When a drive door opens, its heel pushes this part back, and this part turns a lever that unplugs the drive. Datum: the door's axle for depth, the sliding floor for height.

- Heel: an eccentric that pushes 5.6 to 7.4 above the floor, starting at depth 1.4, for 6.4 mm. The door's hub, radius 3.2, turns about the axle, 11 above the floor.
- Lever: a round tip, radius 2.5, centred at depth 152.7 and height 4.2. Its arm rises from there to an axle at depth 157.7, height 13.
- Guides: cheeks on both sides, 4.5 apart at their closest; a roof 12.8 high at the front.
- Partitions to stop against: depth 18.7 to 20.1, open below height 7.1; depth 127.4 to 129, open below height 7.4.

Unplugging takes up to 93 N along the part. It must slide without grease for the server's life. Five per case, 15,000 a year.

Sliding without grease points to acetal, and 15,000 a year to a mould. The rod lies on its side in the tool, so its whole outline comes from one half and needs no slides.

It is 148.7 mm long, 4 mm thick and 6.9 mm high. Left free, it would buckle sideways at π² x 2800 x 37 / 148.7² ≈ 46 N, half the load. The cheeks hold it, and 0.5 mm of play keeps it free to slide.

The front nose is 7.6 mm high, so it passes just under the door's hub. Behind it the rod steps up to 12.4 mm, just under the roof, which stops it from lifting.

That block's rear face meets the first partition after 6.7 mm, a little beyond the working stroke. A paddle at depth 129 rests against the second partition and sets the forward position.

The rear end slopes down to 4.3 mm high, which keeps the contact near the lever's round tip instead of high on its arm. The gate sits on top of the rear paddle, where nothing slides.

CAD program (FreeCAD, mm):

```python
"""Push rod. y = 0 lies 7 in front of the door's axle, z = 0 lies 37 below the sliding floor."""

import math

import FreeCAD as App
import Part
from FreeCAD import Vector

TI = 1.0
BAY_Z = 99
BAY_H = 126
DRAFT = 0.6
FLOOR = BAY_Z - BAY_H / 2 + TI
ROD_Y = (8.4, 157.1)
ROD_NOSE = 44.7
ROD_TOP = 49.5
PADDLES = (19, 136)
PADDLE_L = 7
LEVER_T = 4
CORNER_R = 0.3


def section(x, points, inset):
    """Outline with rounded corners in the plane at x, moved inwards by inset."""
    corners = [Vector(x, y, z) for y, z in points]
    arcs = []
    for i, p in enumerate(corners):
        u = (corners[i - 1] - p).normalize()
        v = (corners[(i + 1) % len(corners)] - p).normalize()
        half = u.getAngle(v) / 2
        middle = (u + v).normalize()
        centre = p + middle * (CORNER_R / math.sin(half))
        reach = CORNER_R / math.tan(half)
        # the inset shrinks outer corners and widens inner ones
        outer = v.cross(u).x > 0
        scale = (CORNER_R - inset if outer else CORNER_R + inset) / CORNER_R
        touch = (p + u * reach, centre - middle * CORNER_R, p + v * reach)
        arcs.append([centre + (q - centre) * scale for q in touch])

    edges = []
    for i, arc in enumerate(arcs):
        edges.append(Part.Arc(*arc).toShape())
        edges.append(Part.LineSegment(arc[2], arcs[(i + 1) % len(arcs)][0]).toShape())
    return Part.Wire(edges)


(y0, y1), (a, b), low, bar, high = ROD_Y, PADDLES, FLOOR + 0.1, FLOOR + 7, ROD_TOP
outline = [
    (y0, low), (y1, low), (y1, bar - 2.6), (b + PADDLE_L, bar), (b + PADDLE_L, high), (b, high), (b, bar),
    (a, bar), (a, high), (y0 + 2.5, high), (y0 + 2.5, ROD_NOSE), (y0, ROD_NOSE),
]
inset = LEVER_T * math.tan(math.radians(DRAFT))
rod = Part.makeLoft(
    [section(-LEVER_T / 2, outline, 0), section(LEVER_T / 2, outline, inset)],
    True,  # solid
    True,  # ruled
)

result = rod
Part.show(result)
```
